- The stiff inner part of a pliers handle. It passes the hand's squeeze from a soft cushion to a steel shank.
- Datum: handle mouth at the origin, shank along +X, palm side +Y, thickness along Z.
- Shank: ends at x = 120. Its sides lie at y = −5 and 5.5 near the mouth, −1.8 and 1.2 at the end; its thickness falls from 9 to 5.1 mm. It is left as forged, so its size scatters.
- Cushion: an elastomer moulded over this part, 16 mm thick outside at the mouth and 14.5 mm at the tail, ending at x = 140. It needs a grooved pad along the palm side, fed from the tail, and must not creep or turn.
- Load: 500 N, spread over about 100 mm of length.
- Oily gloves, damp storage.
- Two per tool, 100,000 a year.

A forged shank varies too much for a plain press fit, so the core is bonded on. Hard PVC takes adhesive well and moulds round a blade shaped like the shank.

The bore leaves 0.2 mm a side for adhesive. Four splines, 1 mm wide and starting 8 mm in, bite 0.04 mm a side; they centre the shank and stop its end. The shank's flat sides prevent turning.

The sleeve is 13 mm thick at the mouth and 11 mm at the tail, which leaves 1.5 mm or more for the cushion on each flat side. A rib rises through the cushion on both sides and stops 0.3 mm below its surface. It steadies the core against the walls of the second mould, then keys the cushion.

A slot 3 mm wide, cut into the tail from the belly, lets the elastomer flow under the rib into the palm pad. Walls run from about 1 to 6 mm, so the thick places may sink.

The model, in FreeCAD:

```python
"""Grip core. The hard sleeve, pressed and bonded onto the shank. Its rib steadies it against the walls of the second mould, and keys the skin."""

from math import copysign, cos, radians, sin, tan

import FreeCAD as App
import Part
from FreeCAD import Vector

HEAD_T = 11
DRAFT = 5
PARTING = 1.5
EDGE_R = 1
MOUTH_SLANT = 21
GRIP_BACK = [(-4.5, 11, 0), (17, 9.5, 200), (78, 12.5, 220), (140.5, 0.5, 0)]
GRIP_BELLY = [(3.5, -10, 0), (52, -7.5, 10), (58, -5, 12), (84, -6, 230), (130, -15, 0)]
GRIP_T = (16, 14.5)  # at mouth and tail
GRIP_SECTION = [(1, 0), (0.92, 0.5), (0.6, 0.92), (0, 1), (-0.6, 0.92), (-0.92, 0.5), (-1, 0)]  # parts of half width and thickness
MOULD_DRAFT = 1
SKIN_STEP = 0.3
CORE_RIB = [(-0.5, 13.5, 0), (7.5, -4, 3), (48, -3.5, 3), (56, 2.5, 5), (88, 2.5, 230), (129, -6.5, 2.5),
            (137, 4, 0), (131.5, 5.5, 0), (125.5, -2.5, 1.5), (85, 6, 250), (7.5, 4, 2), (4.5, 13.5, 0)]
SHANK_L, SHANK_T, SHANK_TAPER = 120, 9, 1
SHANK = [(1, -5, 10), (55, -2.3, 100), (SHANK_L, -1.8, 1.5), (SHANK_L, 1.2, 1.5), (90, 4.3, 100), (-3.5, 5.5, 5)]
BOND_LINE = 0.2  # room a side for the adhesive, which takes up the forging's scatter
SPLINE_FROM, SPLINE_W, INTERFERENCE = 8, 1, 0.08  # four splines in the bore centre the shank and stop its end
CORE_BACK = [(-1, 8.5, 0), (15, 8, 100), (86, 8.5, 250), (122, 2.5, 30), (132.5, -0.5, 0)]
CORE_BELLY = [(5, -7.5, 0), (58, -4, 100), (114, -5, 20), (126, -11.5, 0)]
CORE_T, GATE_FLAT = (13, 11), 0.5
SLOT_AT, SLOT_TURN, SLOT_L, SLOT_T, SLOT_R = (SHANK_L + 2.5, 2.7), -14, 20, 3, 1

ORIGIN, X_AXIS, Z_AXIS = Vector(0, 0, 0), Vector(1, 0, 0), Vector(0, 0, 1)


def line_through(corners, close=False):
    """Straights and tangent arcs through corners (x, y, radius)."""
    points = [Vector(x, y, 0) for x, y, _ in corners]
    edges, first, last = [], None, None
    for i, (corner, (_, _, r)) in enumerate(zip(points, corners)):
        start = end = corner
        if r:
            before = (points[i - 1] - corner).normalize()
            after = (points[(i + 1) % len(points)] - corner).normalize()
            half = before.getAngle(after) / 2
            start = corner + before * (r / tan(half))
            middle = corner + (before + after).normalize() * (r / sin(half) - r)
            end = corner + after * (r / tan(half))
        if i:
            edges.append(Part.LineSegment(last, start).toShape())
        else:
            first = start
        if r:
            edges.append(Part.Arc(start, middle, end).toShape())
        last = end
    if close:
        edges.append(Part.LineSegment(last, first).toShape())
    return Part.Wire(edges)


def point_along(line, t):
    """The point at part t of the length of a line of straights and arcs."""
    distance = t * line.Length
    for edge in line.OrderedEdges:
        if distance <= edge.Length + 1e-6:
            first, last = edge.ParameterRange
            return edge.valueAt(first + (last - first) * distance / edge.Length)
        distance -= edge.Length


def drafted(corners, below, above, draft):
    """A body that narrows both ways from its anticlockwise outline at z = 0."""
    points = [Vector(x, y, 0) for x, y, _ in corners]
    sections = []
    for z in (-below, 0, above):
        inset = abs(z) * tan(radians(draft))
        inner = []
        for i, (corner, (_, _, r)) in enumerate(zip(points, corners)):
            come = (corner - points[i - 1]).normalize()
            go = (points[(i + 1) % len(points)] - corner).normalize()
            inward = Z_AXIS.cross(come + go) * (inset / (1 + come.dot(go)))
            turn = come.cross(go).z
            inner.append((corner.x + inward.x, corner.y + inward.y, r - copysign(inset, turn) if r else 0))
        sections.append(line_through(inner, close=True).translated(Vector(0, 0, z)))
    return Part.makeLoft(sections, True, True)


def crown_poles():
    """Poles of the cubic spline through the section's points, at parameters 0, 1, 2..., upright at both ends."""
    points = [Vector(a, h, 0) for a, h in GRIP_SECTION]
    inner = range(1, len(points) - 1)
    slopes = [Vector(0, 0.5, 0)] + [Vector(0, 0, 0) for _ in inner] + [Vector(0, -0.5, 0)]
    for _ in range(40):  # settles to an even curvature across each point
        for i in inner:
            slopes[i] = ((points[i + 1] - points[i - 1]) * 3 - slopes[i - 1] - slopes[i + 1]) * 0.25
    return [
        points[0],
        points[0] + slopes[0] * (1 / 3),
        *[points[i] * 2 - (points[i - 1] + points[i + 1]) * 0.5 + (slopes[i + 1] - slopes[i - 1]) * (1 / 6)
          for i in inner],
        points[-1] - slopes[-1] * (1 / 3),
        points[-1],
    ]


def grip_loft(back_corners, belly_corners, thickness, inset=0, steps=36):
    """A smooth body of squarish oval section between two lines."""
    back, belly, sections = line_through(back_corners), line_through(belly_corners), []
    section_poles = crown_poles()
    spans = len(GRIP_SECTION) - 1
    knots, mults = [float(k) for k in range(spans + 1)], [4] + [1] * (spans - 1) + [4]
    for t in (k / steps for k in range(steps + 1)):
        on_back, on_belly = point_along(back, t), point_along(belly, t)
        middle, half = (on_back + on_belly) * 0.5, (on_back - on_belly) * 0.5
        across = half - Vector(half).normalize() * inset
        high = Vector(0, 0, (thickness[0] * (1 - t) + thickness[1] * t) / 2 - inset)
        poles = [middle + across * p.x + high * p.y for p in section_poles]
        crown = Part.BSplineCurve()
        crown.buildFromPolesMultsKnots(poles, mults, knots, False, 3)
        sections.append(Part.Wire([
            crown.toShape(),
            Part.LineSegment(poles[-1], middle).toShape(),
            Part.LineSegment(middle, poles[0]).toShape(),
        ]))
    upper = Part.makeLoft(sections, True, False, False, 8)
    return upper.fuse(upper.mirror(ORIGIN, Z_AXIS)).removeSplitter()


def shank_room(gap):
    """The shank's shape with a gap all round, running on straight out of the mouth."""
    corners = [(x + gap * (x == SHANK_L), y + gap * copysign(1, y), r + gap) for x, y, r in SHANK]
    out = -SHANK_L / 3 - gap
    outline = [(out, -SHANK_T - gap, 2), *corners, (out, SHANK_T + gap, 2)]

    # drawn both ways from the die's parting
    bar = drafted(outline, HEAD_T / 2 + PARTING, HEAD_T / 2 - PARTING, DRAFT).translated(Vector(0, 0, PARTING))

    # tapered in thickness, edges rounded
    reach = SHANK_L + 10
    near, far = (SHANK_T / 2 + gap - x * tan(radians(SHANK_TAPER)) for x in (-reach, reach))
    side = [(-reach, -near), (reach, -far), (reach, far), (-reach, near), (-reach, -near)]
    wedge = (
        Part.Face(Part.makePolygon([Vector(x, -reach, z) for x, z in side]))
        .extrude(Vector(0, 2 * reach, 0))
        .rotated(ORIGIN, Z_AXIS, MOUTH_SLANT)
    )
    bar = bar.common(wedge)
    faces = sorted(bar.Faces, key=lambda face: face.CenterOfMass.z)
    return bar.makeFillet(EDGE_R, faces[0].Edges + faces[-1].Edges)


def grip_bore():
    """Room for the shank and its adhesive, less a spline along each wall."""
    spline = Part.makeBox(SHANK_L, SPLINE_W, GRIP_T[0], Vector(SPLINE_FROM, -SPLINE_W / 2, -GRIP_T[0] / 2))
    splines = spline.fuse(spline.rotated(ORIGIN, X_AXIS, 90)).removeSplitter().cut(shank_room(-INTERFERENCE / 2))
    return shank_room(BOND_LINE).cut(splines)


def rounded_slot(length, thickness, r):
    """A rectangle about the origin with rounded corners."""
    x, y = length / 2, thickness / 2
    return line_through([(-x, -y, r), (x, -y, r), (x, y, r), (-x, y, r)], close=True)


def tail_slot():
    """Cores out the sleeve's tail from the belly; the skin flows through it, under the rib, into the grooved pad."""
    length, turn = 2 * SLOT_L, radians(-SLOT_TURN)
    spread = length * tan(radians(MOULD_DRAFT))
    inner = rounded_slot(SLOT_L, SLOT_T, SLOT_R)
    outer = rounded_slot(SLOT_L + 2 * spread, SLOT_T + 2 * spread, SLOT_R + spread).translated(
        Vector(length * sin(turn), 0, length * cos(turn)))
    return (
        Part.makeLoft([inner, outer], True)
        .rotated(ORIGIN, X_AXIS, 90)
        .translated(Vector(SLOT_L / 2, 0, 0))
        .rotated(ORIGIN, Z_AXIS, SLOT_TURN)
        .translated(Vector(*SLOT_AT, 0))
    )


def core_room():
    """The sleeve and its rib, which runs out past the grip's surface."""
    rib_h = GRIP_T[0] / 2 + 1
    return (
        drafted(CORE_RIB, rib_h, rib_h, MOULD_DRAFT)
        .fuse(grip_loft(CORE_BACK, CORE_BELLY, CORE_T))
        .cut(tail_slot())
        .common(Part.makeBox(2 * SHANK_L, SHANK_L, SHANK_L, Vector(GATE_FLAT, -SHANK_L / 2, -SHANK_L / 2)))
    )


result = (
    grip_loft(GRIP_BACK, GRIP_BELLY, GRIP_T, SKIN_STEP)
    .common(core_room())
    .cut(grip_bore())
    .removeSplitter()
)
Part.show(result)
```
